This compound gear passes the drive down through a small servo gearbox. It runs on a fixed 2 mm steel spindle between two thrust faces 15.0 mm apart; heights count from the lower one. Near the top it meshes with a 30-tooth gear, module 0.4, shift -0.25, which lies from 12.5 to 14.9 mm at a centre distance of 14.0 mm. Near the bottom it drives a 27-tooth wheel, module 0.6, shift -0.25, from 0.2 to 2.4 mm, at 10.8 mm. All teeth have a pressure angle of 25°. It turns at up to about 2,050 rpm in grease, and passes 42 mN·m when the servo stalls. Near the top, the case leaves a radius of 8.8 mm round it. From 9.3 to 10.9 mm, the edge of a fixed plate comes within 4.2 mm of its axis. 300,000 a year.

The centre distances settle the teeth: 2 × 14.0 / 0.4 - 30 = 40 for the wheel, and 2 × 10.8 / 0.6 - 27 = 9 for the pinion. Both get a shift of +0.25 to match their mates. At 25° a pinion of nine teeth needs about +0.2 to avoid undercut, so that also keeps its roots whole.

Stall puts 0.042 / 0.0027 = 15.6 N on the pinion's teeth. Over 2.2 mm of mesh, with a form factor of 0.3, the roots bear about 39 MPa. Acetal stands that and runs well on steel, so wheel and pinion are one moulding.

The body is 14.8 mm long, with 0.2 mm of end play, and its 2.1 mm bore has a lead-in at each end. A 7.2 mm collar joins the toothings. It is wider than the pinion's tips and backs its teeth at one end, and it clears the fixed plate by 0.6 mm. A recess 13 mm across and 1 mm deep thins the wheel's web to 1.4 mm.

The part in CadQuery (millimetres):

```python
"""Second gear. Z = 0 lies 5.7 mm above the lower thrust face."""

import math
import cadquery as cq

DRAFT = 0.6
LEAD_IN = 0.3
PRESSURE_ANGLE, ADDENDUM, DEDENDUM, ROOT_FILLET, THINNING = 25, 1, 1.25, 0.3, 0.08
TIP_MOST = 1.15  # modules above the pitch circle; leaves the pinions a tip land of about 0.3 module
SECOND_WHEEL, SECOND_PINION = (0.4, 40, 0.25, 6.6, 9), (0.6, 9, 0.25, -5.6, -1.6)
LONG_SPINDLE = (2, 17.8)
SPINDLE_PLAY = 0.1
LONG_THRUST_Z = (-5.7, 9.3)


def polar(r, angle):
    return r * math.cos(math.radians(angle)), r * math.sin(math.radians(angle))


def drafted(r, height, angle=DRAFT):
    """The radius r after narrowing over the height."""
    return r - height * math.tan(math.radians(angle))


def turned(*profile):
    """An (r, z) profile revolved about Z."""
    return cq.Workplane("XZ").polyline(profile).close().revolve(360, (0, 0), (0, 1))


def tip_radius(module, teeth, shift):
    return module * (teeth / 2 + min(ADDENDUM + shift, TIP_MOST))


def toothing(module, teeth, shift, z0, z1):
    """Involute spur teeth with rounded roots, the first one on +X."""
    pressure, pitch_r = math.radians(PRESSURE_ANGLE), module * teeth / 2
    base, root, tip = pitch_r * math.cos(pressure), pitch_r - module * (DEDENDUM - shift), tip_radius(module, teeth, shift)
    involute = lambda a: math.tan(a) - a
    half = lambda r: math.degrees((math.pi / 2 + 2 * shift * math.tan(pressure) - THINNING) / teeth + involute(pressure) - involute(math.acos(min(base / r, 1))))
    blend = ROOT_FILLET * module
    foot = base if base > root + blend + 0.05 else root + blend
    middle, toe = (foot + tip) / 2, math.degrees(blend / root)
    side = half(foot)

    profile = cq.Workplane("XY", origin=(0, 0, z0)).moveTo(*polar(root, -side - toe))
    for n in range(teeth):
        at = lambda r, angle: polar(r, 360 * n / teeth + angle)
        if n:
            profile = profile.lineTo(*at(root, -side - toe))
        profile = profile.threePointArc(at(root + 0.3 * blend, -side - 0.3 * toe), at(root + blend, -side))
        if foot == base:
            profile = profile.lineTo(*at(foot, -side))
        profile = (
            profile.threePointArc(at(middle, -half(middle)), at(tip, -half(tip)))
            .lineTo(*at(tip, half(tip)))
            .threePointArc(at(middle, half(middle)), at(foot, side))
        )
        if foot == base:
            profile = profile.lineTo(*at(root + blend, side))
        profile = profile.threePointArc(at(root + 0.3 * blend, side + 0.3 * toe), at(root, side + toe))
    return profile.close().extrude(z1 - z0)


def gear_bore(spindle, low, high):
    """The running bore, with a lead-in at both ends."""
    r = (spindle[0] + SPINDLE_PLAY) / 2
    mouth = r + LEAD_IN + 0.1
    return turned((0, low - 0.1), (mouth, low - 0.1), (r, low + LEAD_IN), (r, high - LEAD_IN), (mouth, high + 0.1), (0, high + 0.1))


low, high = LONG_THRUST_Z[0] + 0.1, LONG_THRUST_Z[1] - 0.1
wheel_z, wheel_top = SECOND_WHEEL[3:]
pinion_top = SECOND_PINION[4]
hub_r, sleeve_r, recess_r = 3.9 / 2, 7.2 / 2, 13 / 2

recess = turned((0, wheel_top - 1), (drafted(recess_r, 1, 3), wheel_top - 1), (recess_r, wheel_top), (0, wheel_top))

# sleeve down to the pinion and hub up to the thrust face, both drafted from the underside of the wheel
core = turned(
    (0, pinion_top),
    (drafted(sleeve_r, wheel_z - pinion_top), pinion_top),
    (sleeve_r, wheel_z),
    (hub_r, wheel_z),
    (drafted(hub_r, high - wheel_z), high),
    (0, high),
)

result = (
    toothing(*SECOND_WHEEL)
    .cut(recess)
    .union(core)
    .union(toothing(*SECOND_PINION))
    .cut(gear_bore(LONG_SPINDLE, low, high))
)
```
